- The moving table of a pneumatic slide carries the load 10 mm forward, plus 1.7 mm of buffer squeeze at each end.
- Datum: x from the middle, y from the front plate's face, z from the machine.
- Guide rails: two, 6.7 x 8 x 55.5, backs 28 apart, tops z 30.5, from y 20; M2.5 screws at x ±11.5, y 26, 45, 66.5.
- Front plate at y 10: M5 at x ±14, z 34; 3 mm pins at x -8.5 and 21, z 36.5.
- Load at z 40: M5 on 20 x 20 about y 42; 5 mm pins at y 32, 52; 470 N sideways.
- Housing: top z 23; trough 32.6 wide, floor z 22; post x < -18.3, y 15–26, to z 37.5; lug x > 17, y 51.5–63.5, to z 39.
- Machine screws below: heads 8.5 wide to z 34.7, y 21, 41, 61, reached from above.
- Stops, 1,250 N, z 31: 10 mm cup at x 24.5, y 48; M10 x 1 screw at x -24.5, locked at y 63.
- 3,000 yearly.

Rail way, screw-head tunnel and top channel keep one section from end to end. That suits an extrusion in aluminium 6063-T6, finished by milling and anodised.

The way is milled to 28 ±0.012 mm, because its walls back the rails. That still shifts the room for each ball by 0.004 mm either way, so the balls set the preload: each guide is gauged and gets balls 0.002 mm over its size. Above the way a tunnel 12 mm wide, up to z 35.2, clears the machine screws' heads by 0.5 mm; three 10 mm holes let the screws through.

The housing's lug and post decide the rest. A notch from y 48 clears the lug and gives the cup its face. A pocket from y 12 to 50 clears the post, with a 2 mm roof left under the load face. The left corner behind it holds 13 mm of M10 x 1 thread.

Behind the notches the way's wall is only 1.5 mm thick. That is the soft spot of the part, and the rail screws have to support it there.

The model, in CadQuery:

```python
"""Table."""

import cadquery as cq

WIDTH = 66
HEIGHT = 40
BORE_X = 14
STOP_X = 24.5
STOP_Z = 31
LEAD = 0.3  # chamfer at the mouth of a hole
FACE_LEAD = 0.2  # the same on the load faces
EDGE = 0.3  # chamfer on the outer edges where the table meets the front plate
PITCH = {2: 0.4, 2.5: 0.45, 3: 0.5, 4: 0.7, 5: 0.8, 6: 1}  # ISO 261 coarse threads
CORE_PAST = 2  # pitches of core hole past a blind thread
REAM_STOCK = 0.2  # a reamed hole is drilled so much smaller
REAM_PAST = 0.7  # and, if blind, so much deeper
MOUNT_Y = (21, 41, 61)  # access holes over the machine screws
TABLE_FRONT = 10
TABLE_REAR = 78
TABLE_Z = 23.5
TABLE_BEVEL = 1.5
CHANNEL_W = 13
CHANNEL_Z = 39.5
TONGUE_TOP_W = 26
TONGUE_W = 31
TONGUE_KNEE_Z = 33
SKIRT_Z = 22.5
RIGHT_NOTCH_Y = 48
LEFT_NOTCH_Y = 63
WAY_W = 28  # both walls back an outer rail
WAY_Z = 30.5
TUNNEL_W = 12  # clears the heads of the mounting screws
TUNNEL_Z = 35.2
RECESS_X = -17.7  # room for the body's post
RECESS_Y = (12, 50)
RECESS_Z = 38
RECESS_R = 2.5
ACCESS_D = 10
LOAD_THREAD = 5
LOAD_X = 10
LOAD_Y = (32, 52)
PIN_D = 5  # H7, for 5 mm centring pins
PIN_DEPTH = 1.2
PIN_RELIEF = 0.5  # the flat floor lies so far past the reamer
RAIL_SCREW_X = 11.5
RAIL_SCREW_Y = (26, 45, 66.5)
RAIL_SCREW_HOLE = 2.9
RAIL_SCREW_RECESS_D = 5
RAIL_SCREW_RECESS_DEPTH = 2.7
CUP_HOLE_DEPTH = 10
YOKE_THREAD_DEPTH = 9
DOWEL_X = (-8.5, 21)  # round holes here; the front plate has a slot for the first pin and a hole for the second
DOWEL_Z = 36.5
DOWEL_SEAT_D = 2.98
DOWEL_SEAT_DEPTH = 6
YOKE_SCREW = 5
YOKE_SCREW_Z = 34
STOP_THREAD = 10
CUP_SEAT_D = 10
SIDES = (-1, 1)


def across(y):
    """The plane across the slide at y, seen from the front."""
    return cq.Workplane("XZ", origin=(0, y, 0))


def level(z):
    """The level plane at z, seen from above."""
    return cq.Workplane("XY", origin=(0, 0, z))


def core_d(thread):
    return round(thread - PITCH[thread], 2)


def core_depth(thread, depth):
    return round(depth + CORE_PAST * PITCH[thread], 1)


def hole(part, places, d, depth, lead=LEAD):
    """A hole with a chamfered mouth, at the current places."""
    down = cq.Vector(0, 0, -1)
    drill = cq.Solid.makeCylinder(d / 2, depth, cq.Vector(0, 0, 0), down)
    if lead:
        drill = drill.fuse(cq.Solid.makeCone(d / 2 + lead, d / 2, lead, cq.Vector(0, 0, 0), down))
    return part.cut(places.eachpoint(lambda loc: drill.moved(loc), True))


def blind_thread(part, places, thread, depth, lead=LEAD):
    part = hole(part, places, thread, depth, lead)
    return hole(part, places, core_d(thread), core_depth(thread, depth), 0)


def blind_reamed(part, places, d, depth):
    part = hole(part, places, d, depth)
    return hole(part, places, round(d - REAM_STOCK, 1), depth + REAM_PAST, 0)


def table_section(stock=0):
    """The table's extrusion; stock lies on the load face and in the rail seats."""
    half, top = WIDTH / 2, HEIGHT + stock
    right = [(CHANNEL_W / 2, CHANNEL_Z), (CHANNEL_W / 2, top), (half - TABLE_BEVEL - stock, top), (half, HEIGHT - TABLE_BEVEL), (half, TABLE_Z),
             (TONGUE_W / 2, TABLE_Z), (TONGUE_W / 2, SKIRT_Z), (WAY_W / 2 - stock, SKIRT_Z), (WAY_W / 2 - stock, WAY_Z - stock),
             (TUNNEL_W / 2, WAY_Z - stock), (TUNNEL_W / 2, TUNNEL_Z)]
    return [(-x, z) for x, z in right] + right[::-1]


def notch_corners(side):
    """The section that is cut away on one side of the table's tongue."""
    return [(side * x, z) for x, z in ((TONGUE_TOP_W / 2, HEIGHT), (TONGUE_W / 2, TONGUE_KNEE_Z), (TONGUE_W / 2, SKIRT_Z), (WIDTH / 2, SKIRT_Z), (WIDTH / 2, HEIGHT))]


table = across(TABLE_REAR).polyline(table_section()).close().extrude(TABLE_REAR - TABLE_FRONT)
table = (
    table.faces("<Y").edges()
    .filter(lambda e: e.Center().z > WAY_Z and abs(e.Center().x) > TONGUE_W / 2)
    .chamfer(EDGE)
)
for side, y in zip(SIDES, (LEFT_NOTCH_Y, RIGHT_NOTCH_Y)):
    table = table.cut(across(y).polyline(notch_corners(side)).close().extrude(y - TABLE_REAR))
recess = (
    cq.Workplane("XY", origin=(RECESS_X - WIDTH / 2, RECESS_Y[0], TABLE_Z))
    .box(WIDTH / 2, RECESS_Y[1] - RECESS_Y[0], RECESS_Z - TABLE_Z, centered=False)
    .edges("|Z").fillet(RECESS_R)
)
table = table.cut(recess)

access = level(CHANNEL_Z).pushPoints([(0, y) for y in MOUNT_Y])
table = hole(table, access, ACCESS_D, CHANNEL_Z - TUNNEL_Z, FACE_LEAD)

pins = level(CHANNEL_Z).pushPoints([(0, y) for y in LOAD_Y])
table = hole(table, pins, PIN_D, PIN_DEPTH, FACE_LEAD)
table = hole(table, pins, PIN_D - REAM_STOCK, PIN_DEPTH + PIN_RELIEF, 0)

load_screws = level(HEIGHT).pushPoints([(s * LOAD_X, y) for s in SIDES for y in LOAD_Y])
table = hole(table, load_screws, LOAD_THREAD, HEIGHT - WAY_Z, FACE_LEAD)

rail_screws = level(HEIGHT).pushPoints([(s * RAIL_SCREW_X, y) for s in SIDES for y in RAIL_SCREW_Y])
table = hole(table, rail_screws, RAIL_SCREW_RECESS_D, RAIL_SCREW_RECESS_DEPTH, FACE_LEAD)
table = hole(table, rail_screws, RAIL_SCREW_HOLE, HEIGHT - WAY_Z, 0)

yoke_screws = across(TABLE_FRONT).pushPoints([(s * BORE_X, YOKE_SCREW_Z) for s in SIDES])
table = blind_thread(table, yoke_screws, YOKE_SCREW, YOKE_THREAD_DEPTH)

dowels = across(TABLE_FRONT).pushPoints([(x, DOWEL_Z) for x in DOWEL_X])
table = blind_reamed(table, dowels, DOWEL_SEAT_D, DOWEL_SEAT_DEPTH)

cup = cq.Workplane("ZX", origin=(STOP_X, RIGHT_NOTCH_Y, STOP_Z))
table = blind_reamed(table, cup, CUP_SEAT_D, CUP_HOLE_DEPTH)

stop = cq.Workplane("ZX", origin=(-STOP_X, LEFT_NOTCH_Y, STOP_Z))
table = hole(table, stop, STOP_THREAD, LEFT_NOTCH_Y - RECESS_Y[1] + RECESS_R)

result = table
```
